Cartons lie loose in an open bin, from which a robot picks them. This part is the bin's raised floor. Heights count from the ground, widths from the bin's middle.

- Cartons rest at height 412 mm, where the robot reaches them.
- Below, two steel tubes 44 mm wide run front to back at ±250 mm. Their tops are at 256 mm, and the floor is fixed to them.
- Clear plastic walls all round, inner faces at ±455 mm, with screw heads that stand 4 mm inward.
- No carton, the smallest being 150 mm, may drop or jam at the edge.
- Load: 30 kg, spread out. Some sag is allowed, since a camera measures each carton's height.
- 120 bins a year.

There are 156 mm between the tubes' tops and the cartons. Rather than build a frame to fill them, I fold all four edges of one sheet down by that much. The front and back folds stand on the tubes and are welded there.

DC01 of 1.9 mm folds and welds well. The tray is 890 mm square, which leaves 10 mm to the walls: enough to pass the screw heads, too little for a carton to slip into. Corners stay open, with a small relief for the folds.

The price is a top without support in the middle. The usual formula for a plate held at its edges gives 7 mm of sag under 30 kg, but it holds only for sags well below the sheet's thickness. Beyond that the sheet also carries by stretching, and the true sag is nearer 4 mm. The camera's measurement takes up either.

The model, in build123d:

```python
"""Bin tray."""

import math
from typing import NamedTuple
from build123d import *

X = Vector(1, 0, 0)
Y = Vector(0, 1, 0)
Z = Vector(0, 0, 1)
CUT = Mode.SUBTRACT
DRILL_POINT = 0.3  # length of a 118 degree point, in diameters
STOCK = 3  # allowance on faces that are machined; this tray has none
LEAD_IN = 0.5


class Seat(NamedTuple):
    """Round machined recesses: floors at the points, open for reach along out. inner is the hole that is there already."""
    name: str
    points: list
    out: Vector
    d: float
    reach: float
    inner: float = 0
    mouth: float = 0  # a seat that fits has a lead-in this far above its floor


class Land(NamedTuple):
    """A milled flat or pocket, w along across by h, with corners of radius r."""
    name: str
    at: Vector
    out: Vector
    across: Vector
    w: float
    h: float
    reach: float = STOCK + 1
    r: float = 26


class Flange(NamedTuple):
    """A bend that begins on the line a to b and goes on to its left. The sketch has x along that line and y from the bend's end."""
    a: tuple
    b: tuple
    angle: float
    sketch: Sketch = None
    flanges: tuple = ()


class Sheet(NamedTuple):
    t: float
    sketch: Sketch
    flanges: tuple = ()
    r: float = 0
    on: Plane = Plane.XY


def facing(at, out):
    """The plane through at whose normal is out; its x is the next axis round."""
    out = Vector(out)
    return Plane(Vector(at), x_dir=X if abs(out.Z) > 0.99 else Z if abs(out.Y) > 0.01 else Y, z_dir=out)


BIN_FLOOR = 412
BIN_RAIL = 44.45
BIN_SILL_AT = 234
TRAY_SIDE = 890
TRAY_T = 1.9


def plan(z):
    return Plane.XY.offset(z)


def outline(points, r=0):
    """A polygon; a third number, or r, rounds a corner."""
    if sum(a[0] * b[1] - b[0] * a[1] for a, b in zip(points, [*points[1:], points[0]])) < 0:
        points = points[::-1]
    with BuildSketch() as sketch:
        Polygon(*[p[:2] for p in points], align=None)
        for p in points:
            if radius := p[2] if len(p) > 2 else r:
                fillet(sketch.vertices().sort_by_distance((*p[:2], 0))[0], radius)
    return sketch.sketch


def oblong(x0, x1, y0, y1, r=0):
    return outline([(x0, y0), (x1, y0), (x1, y1), (x0, y1)], r)


def centred(w, h, r=0, at=(0, 0)):
    return oblong(at[0] - w / 2, at[0] + w / 2, at[1] - h / 2, at[1] + h / 2, r)


def pad(plane, sketch, amount, mode=Mode.ADD):
    extrude(plane * sketch, amount, dir=plane.z_dir, mode=mode)


def machine(cuts):
    """Takes seats, lands and holes out of the part that is being built."""
    for cut in cuts:
        if isinstance(cut, Land):
            pad(Plane(cut.at, x_dir=cut.across, z_dir=cut.out), centred(cut.w, cut.h, cut.r), cut.reach, CUT)
            continue
        r = cut.d / 2
        if isinstance(cut, Seat):
            mouth = [(r, cut.mouth - LEAD_IN), (r + 2 * LEAD_IN, cut.mouth + LEAD_IN), (r, cut.mouth + LEAD_IN)] if cut.mouth else []
            profile = [(0, 0), (r, 0), *mouth, (r, cut.reach), (0, cut.reach)]
        else:
            mouth = [(r, -cut.thread), (cut.tap / 2, -cut.thread), (cut.tap / 2, 1)] if cut.tap else [(r, 1)]
            profile = [(0, -cut.depth - DRILL_POINT * cut.d), (r, -cut.depth), *mouth, (0, 1)]
        tool = Solid.revolve((Plane.XZ * outline(profile)).face(), 360, Axis.Z)
        add([facing(p, cut.out).location * tool for p in cut.points], mode=CUT)


def fold(sheet):
    """Adds a sheet with its bends and flanges to the part that is being built."""
    def leaf(place, sketch, flanges):
        if sketch:
            pad(Plane(place), sketch, sheet.t)
        for flange in flanges:
            edge = Vector(flange.b) - Vector(flange.a)
            root = place * Pos(*flange.a) * Rot(0, 0, math.degrees(math.atan2(edge.Y, edge.X)))
            centre = Pos(0, 0, sheet.t + sheet.r if flange.angle > 0 else -sheet.r)
            hinge = Plane(root * centre)
            revolve(root * (Plane.XZ * oblong(0, edge.length, 0, sheet.t)), Axis(hinge.origin, hinge.x_dir * math.copysign(1, flange.angle)), abs(flange.angle))
            leaf(root * centre * Rot(flange.angle, 0, 0) * centre.inverse(), flange.sketch, flange.flanges)
    leaf(sheet.on.location, sheet.sketch, sheet.flanges)


def rim(x0, x1, y0, y1, angle, height, relief=2):
    """Four plain flanges round an oblong."""
    corners = [Vector(x0, y1), Vector(x1, y1), Vector(x1, y0), Vector(x0, y0)]
    edges = [(a + (b - a).normalized() * relief, b - (b - a).normalized() * relief) for a, b in zip(corners, [*corners[1:], corners[0]])]
    return [Flange((a.X, a.Y), (b.X, b.Y), angle, oblong(0, (b - a).length, 0, height)) for a, b in edges]


def bin_tray():
    half, drop = TRAY_SIDE / 2 - 2 * TRAY_T, BIN_FLOOR - BIN_SILL_AT - BIN_RAIL / 2 - 2 * TRAY_T
    return Sheet(TRAY_T, centred(2 * half, 2 * half), rim(-half, half, -half, half, -90, drop), TRAY_T, plan(BIN_FLOOR - TRAY_T))


sheet = bin_tray()
cuts = ()

with BuildPart() as part:
    fold(sheet)
    machine(cuts)

result = part.part
```
